Four rotors sit round a hub, each 600 mm from its centre. This piece holds one of them out; sixteen per craft, 48 a year. All distances are from the hub's centre. The hub grips it in a split 40 mm bore that ends at 72 mm, with a 5 mm dowel standing up from below at 60 mm. Inside 32.5 mm is a cable bay to keep free. The motor's housing grips it in another 40 mm bore from 553 to 594 mm, with a dowel from below at 574 mm; electronics begin at 609 mm. Two 6 mm leads and one of 3 mm must run inside. The rotor lifts up to 400 N and twists with up to 20 N m. Every gram counts, and it flies in rain.

Cables inside and clamps outside call for a plain 40 mm tube. Bending at the hub's edge is 400 N × 528 mm = 211 N m. With a 1.2 mm wall the section modulus is 1,378 mm³, so the stress is 153 MPa. 7075-T6 carries that with a factor of about three, and the tube weighs 0.23 kg. Steel of the same size would add some 6.6 kg over sixteen pieces. The tip rises about 10 mm at full thrust, which the rotor tolerates.

The tube is 560 mm long, from 34 to 594 mm. It fills both clamps and stays out of the cable bay and the electronics.

Each end has one 5.1 mm hole through the lower wall only, 26 and 540 mm from the inner end. The dowels there stop it from turning or sliding, and both holes share one jig so that the rotor stands upright. It is anodised against weather.

The part in CadQuery (millimetres):

```python
"""Spoke, drawn from its inner end, which lies 34 mm from the hub's centre: z runs outward to the rotor, and x points down."""

import cadquery as cq

ROTOR_R = 600
SPOKE_D, SPOKE_WALL, SPOKE_FROM, SPOKE_L = 40, 1.2, 34, 560
HUB_PIN_AT = 60
SPOKE_PIN_HOLE = 5.1
POD_CLAMP = (-26, 27)

SPOKE_PINS = (HUB_PIN_AT - SPOKE_FROM, ROTOR_R + POD_CLAMP[0] - SPOKE_FROM)

pin_holes = (
    cq.Workplane("YZ")
    .pushPoints([(0, z) for z in SPOKE_PINS])
    .circle(SPOKE_PIN_HOLE / 2)
    .extrude(SPOKE_D)
)

spoke = (
    cq.Workplane("XY")
    .circle(SPOKE_D / 2)
    .circle(SPOKE_D / 2 - SPOKE_WALL)
    .extrude(SPOKE_L)
    .cut(pin_holes)
)

result = spoke
```
